At the front of a model crane a 20 mm cross shaft turns in a 20 × 32 × 7 mm ball bearing, which this part holds beside the end of a slotted girder. From the shaft's axis, the girder begins 50 mm to the rear, and the slot in its side, 8.2 mm wide, lies 25 mm below. Measured outward from the girder's side face, the bearing's outer face lies at 12 mm, a pulley starts at 13.5 mm, and its 15 mm belt runs from 16 mm, with teeth that come within 29 mm of the axis. A finger guard is screwed on 46 mm behind the axis, 12 mm above and below it. The belt pulls 300 N toward the girder; five are made a year, for indoor use.

The shape is flat, so it is laser cut from 12 mm 6061-T6, and only the bearing seat is bored on the mill. The 7 mm seat leaves a 5 mm shoulder with a 28 mm opening, which touches the outer ring only.

The head is round, 40 mm in radius, with 24 mm of metal about the seat. A tail runs 150 mm back along the girder and takes three M6 screws, 65, 100 and 135 mm from the axis. The pull acts 25 mm above them: 300 N × 25 mm = 7.5 N m, or about 107 N up or down on each outer screw, besides 100 N along the slot.

The screws are countersunk. A 6 mm cap head would stand in the belt's path, because only 4 mm lie between plate and belt. Two M4 threads through the plate take the finger guard.

The part in OpenSCAD (millimetres):

```openscad
// Left bearing plate.

$fn = 96;

CLEAR_M6 = 6.6;
LEAD = 0.5;  // lead-in chamfer
SEAT_GRIP = 0.02;  // of a bearing's outer ring in its N7 seat
CELL = 30;
BEAM = 2 * CELL;
GIRDER_Z = 1260;
GIRDER_TOP = GIRDER_Z + BEAM;
PULLEY_Z = 1330;
END_T = 12;
END_TAIL = 150;
END_R_LEFT = 40;
END_SCREWS = [65, 100, 135];  // from the pulley's axis, in the girder's upper side slot
END_SLOT_Z = GIRDER_TOP - CELL / 2 - PULLEY_Z;
B6804 = [20, 32, 7];  // bore, outer diameter, width
GUARD_SCREWS = [[46, -12], [46, 12]];
eps = 0.01;


// A through hole with a countersink for an ISO 10642 head; the plate's face is at z = 0.
module countersunk(d, clear, depth) {
    r = 1.12 * d;
    translate([0, 0, -depth - eps])
        cylinder(h = depth + 2 * eps, d = clear);
    translate([0, 0, -r])
        cylinder(h = r + eps, r1 = 0, r2 = r + eps);
}


// A seat with a lead-in; its shoulder meets the outer ring only.
module bearing_seat(bearing, depth) {
    r = (bearing[1] - SEAT_GRIP) / 2;
    shoulder = bearing[1] / 2 - 2;
    rotate_extrude()
        polygon([
            [0, -depth - eps],
            [shoulder, -depth - eps],
            [shoulder, -bearing[2]],
            [r, -bearing[2]],
            [r, -LEAD],
            [r + LEAD + eps, eps],
            [0, eps]
        ]);
}


// Round about the pulley's axis, with a tail along the girder toward -x; +z looks outward.
module end_plate_blank(radius) {
    low = max(-radius, END_SLOT_Z - 20);
    difference() {
        linear_extrude(END_T) {
            circle(radius);
            polygon([
                [0, -radius],
                [-END_TAIL, low],
                [-END_TAIL, END_SLOT_Z + 15],
                [-radius * 0.6, radius * 0.8]
            ]);
        }
        // the belt's teeth pass over the heads
        for (x = END_SCREWS)
            translate([-x, END_SLOT_Z, END_T])
                countersunk(6, CLEAR_M6, END_T);
    }
}


difference() {
    end_plate_blank(END_R_LEFT);
    for (p = GUARD_SCREWS)
        translate([-p[0], p[1], -eps])
            cylinder(h = END_T + 2 * eps, d = 4);
    translate([0, 0, END_T])
        bearing_seat(B6804, END_T);
}
```
